- Connects the lower universal joint of a steering shaft to the steering gear's pinion. Datum: the joint's centre.
- Pinion: 17.5 mm, 36 serrations, with a bolt groove at 70 mm. The M8 x 1.25 bolt has a 17 mm flange, is tightened to 35 N m and crosses 12 mm off the pinion's axis. There is no nut. The yoke must not slide off while the bolt is in.
- Joint: two needle cups, 15.04 mm outside, from 12 to 20 mm either side of the centre. The cross is 38 mm over its pins and goes in before the cups.
- The other fork's ears reach 22 mm from the centre; the joint works to 35 degrees.
- Torque: 80 N m in use, 200 N m once.
- Road salt and spray.
- 50,000 a year.

The yoke spans from a wide fork to a slim clamp, so it is forged in C45 and painted; it needs no weld. The ears are 7.5 mm thick, with 15 mm seats that hold the cups 0.04 mm tight, and four stakes behind each cup. Their tips are eased by 1 mm inside so that the cross can swing in. The body tapers to a neck and then widens into the bolt lugs, ending at 81 mm.

The serrated bore runs through to the fork, so a broach can pass. A 3 mm slit opens one side of it, and its curved end is a saw's run-out. The saw is 100 mm across, with its centre 46.5 mm off the axis and stopping at 82 mm, so the collars on its 22 mm arbor, about 34 mm across, clear the bolt lugs by over 6 mm. For the same slit in the bore, an 80 mm saw's centre would come within 13 mm of the lugs, and the collars would foul them by 4 mm. The bolt passes a 9 mm hole in one lug and screws into the other, with nearly 12 mm of thread. Its edge lies 8 mm from the axis, inside the 8.75 mm serration radius, so it locks in the pinion's groove. A 20 mm spot face seats its flange.

At 200 N m, the seat edges and fork corners may yield locally.

The part in FreeCAD (millimetres):

```python
"""Pinion yoke."""

from math import cos, pi, radians, sin, tan

import FreeCAD as App
import Part
from FreeCAD import Vector

EAR_R, EAR_IN, EAR_OUT, FORK_R = 11.5, 14.5, 22, 4
EASE, EASE_FROM = 1, 3  # each ear's tip is eased inside, so that the cross can swing in
CUP_D, CUP_TOP = 15, 20  # the 15 x 40 steering joint
STAKE_W, STAKE_REACH, STAKE_H, STAKE_ANGLES = 2, 0.8, 0.8, (-160, -20, 20, 160)
SERRATION_D, SERRATION_BORE, SERRATIONS, BORE_CHAMFER = 17.5, 16.5, 36, 1.2
BOLT_D, BOLT_Y, THREAD_MOUTH, PAD_R = 8, -12, 9, 8.5
BOLT_CLEAR, SEAT_Z = 9, -11.5  # clearance hole and spot face for the bolt's 17 mm flange
PINION_SEAT_D = 20
SAW_D, SAW_Y = 100, -46.5  # the slit's run-out inside; a smaller saw's arbor collars would foul the bolt lugs
ROW_PITCH, CLAMP_R = 6, 12.5
DRAFT = 5  # leaves a slight ridge along the dies' parting
PINION = dict(length=81, root=27.5, bolt_x=70, pad=1.2, seat_d=PINION_SEAT_D, slit=3, saw_x=82, rows=[
    *[(EAR_OUT, EAR_OUT, CLAMP_R, 14, 14)] * 4,  # ears
    *[(width, width, CLAMP_R, full, full) for width, full in ((21.5, 14), (20, 11), (18, 8), (16, 5))],  # taper
    (14, 14.5, CLAMP_R, 3, 3), (13, 15, CLAMP_R, 2.2, 2.3),  # neck
    *[(CLAMP_R, lug, CLAMP_R, 2, full) for lug, full in ((19.5, 2.8), (24, 3.6), (25, 3.8), (22, 4), (16, 4))]])

ORIGIN, X, Y, Z = Vector(0, 0, 0), Vector(1, 0, 0), Vector(0, 1, 0), Vector(0, 0, 1)


def turned(points, seam):
    """A solid of revolution about Z from (radius, height) corners, with its seam toward +Y (1) or -Y (-1)."""
    corners = [Vector(0, seam * r, z) for r, z in points]
    return Part.Face(Part.makePolygon(corners + corners[:1])).revolve(ORIGIN, Z, 360)


def half_section(x, far, near, height, far_fullness, near_fullness):
    """The upper half of a forged section at x, whose sides lean in from the parting by the draft."""
    points = []
    for step in range(25):
        c, s = cos(step * pi / 24), sin(step * pi / 24)
        width, fullness = (far, far_fullness) if c > 0 else (near, near_fullness)
        size = (abs(c) ** fullness + abs(s) ** fullness) ** (-1 / fullness)
        lean = (1 - (2 / fullness) ** 3) * tan(radians(DRAFT)) * height * s * size
        points.append(Vector(x, (width - lean) * c * size, height * s * size))
    curve = Part.BSplineCurve()
    curve.interpolate(Points=points, Parameters=[float(step) for step in range(25)])
    return curve.toShape()


def lofted_body(rows):
    """A yoke's solid body: a round nose that becomes the ears, then its rows."""
    *_, height, full, _ = rows[0]
    nose = [(-EAR_R * sin(a), (width, width, height * cos(a), full, full))
            for a in map(radians, (84, 70, 56, 40, 21)) for width in [EAR_OUT * (1 - sin(a) ** (2 * full)) ** (1 / full)]]
    sections = []
    for x, row in nose + [(k * ROW_PITCH, row) for k, row in enumerate(rows)]:
        upper = half_section(x, *row)
        sections.append(Part.Wire([upper, upper.mirror(ORIGIN, Z)]))
    return Part.makeLoft(sections, True, False, False, 8)


def rounded_block(x_min, x_max, half_width):
    """A tall block about the XZ plane with its upright edges rounded."""
    block = Part.makeBox(x_max - x_min, 2 * half_width, 4 * EAR_OUT, Vector(x_min, -half_width, -2 * EAR_OUT))
    upright = [e for e in block.Edges if abs(e.tangentAt(e.FirstParameter).z) > 0.9]
    return block.makeFillet(FORK_R, upright)


def stake_blocks(y, height):
    """Blocks at the stakes' places in both ears, from y outward."""
    block = Part.makeBox(2 * STAKE_REACH, height, STAKE_W, Vector(CUP_D / 2 - STAKE_REACH, y, -STAKE_W / 2))
    blocks = [block.rotated(ORIGIN, Y, angle) for angle in STAKE_ANGLES]
    return blocks + [b.rotated(ORIGIN, Z, 180) for b in blocks]


def forked(body, root):
    """Cuts the fork and both cup seats into a body; four stakes in each ear hold the cup."""
    fork = rounded_block(-root, root, EAR_IN)
    easing = rounded_block(-EASE_FROM - 2 * EAR_R, -EASE_FROM, EAR_IN + EASE)
    cups = Part.makeCylinder(CUP_D / 2, 3 * EAR_OUT, Vector(0, -1.5 * EAR_OUT, 0), Y)
    yoke = body.cut(fork).cut(easing).cut(cups)

    stakes = stake_blocks(CUP_TOP, STAKE_H)
    dents = stake_blocks(CUP_TOP + STAKE_H, EAR_OUT - CUP_TOP)
    return yoke.fuse(stakes).cut(dents)


def serration():
    """The corners of the clamps' toothed bore."""
    tooth = [(SERRATION_BORE, -0.42), (SERRATION_D, -0.08), (SERRATION_D, 0.08), (SERRATION_BORE, 0.42)]
    return [(d / 2 * cos(a), d / 2 * sin(a))
            for k in range(SERRATIONS) for d, part in tooth for a in [2 * pi * (k + part) / SERRATIONS]]


def clamp_body(rows, bolt_x, pad, **_):
    """A clamp yoke's outside as forged."""
    top = CLAMP_R + pad
    boss = turned([(0, -top), (PAD_R, -top), (PAD_R + 2, -8), (PAD_R + 2, 8), (PAD_R, top), (0, top)], 1)
    rims = [e for f in boss.Faces if isinstance(f.Surface, Part.Plane) for e in f.Edges]
    boss = boss.makeFillet(2, rims)
    return lofted_body(rows).fuse(boss.translated(Vector(bolt_x, BOLT_Y, 0)))


sizes = PINION

length, top, mouth_r = sizes["length"], CLAMP_R + sizes["pad"], SERRATION_BORE / 2 + BORE_CHAMFER
seat_r = sizes["seat_d"] / 2

beyond = Part.makeBox(20, 100, 100, Vector(length, -50, -50))
corners = [Vector(length, y, z) for y, z in serration()]
bore = Part.Face(Part.makePolygon(corners + corners[:1])).extrude(Vector(-length, 0, 0))
mouth = Part.makeCone(0, mouth_r, mouth_r, Vector(length - mouth_r, 0, 0), X)
mouth = mouth.rotated(ORIGIN, X, 90)  # the seam falls in the slit
bolt = turned([(0, -top - 1), (seat_r, -top - 1), (seat_r, SEAT_Z), (BOLT_CLEAR / 2, SEAT_Z), (BOLT_CLEAR / 2, 0),
               (BOLT_D / 2, 0), (BOLT_D / 2, top - (THREAD_MOUTH - BOLT_D) / 2), (THREAD_MOUTH / 2 + 1, top + 1),
               (0, top + 1)], -1).translated(Vector(sizes["bolt_x"], BOLT_Y, 0))
slit = Part.makeCylinder(SAW_D / 2, sizes["slit"], Vector(sizes["saw_x"], SAW_Y, -sizes["slit"] / 2))

result = (
    forked(clamp_body(**sizes), sizes["root"])
    .cut(beyond)
    .cut(bore)
    .cut(mouth)
    .cut(bolt)
    .cut(slit)
    .removeSplitter()
)
Part.show(result)
```
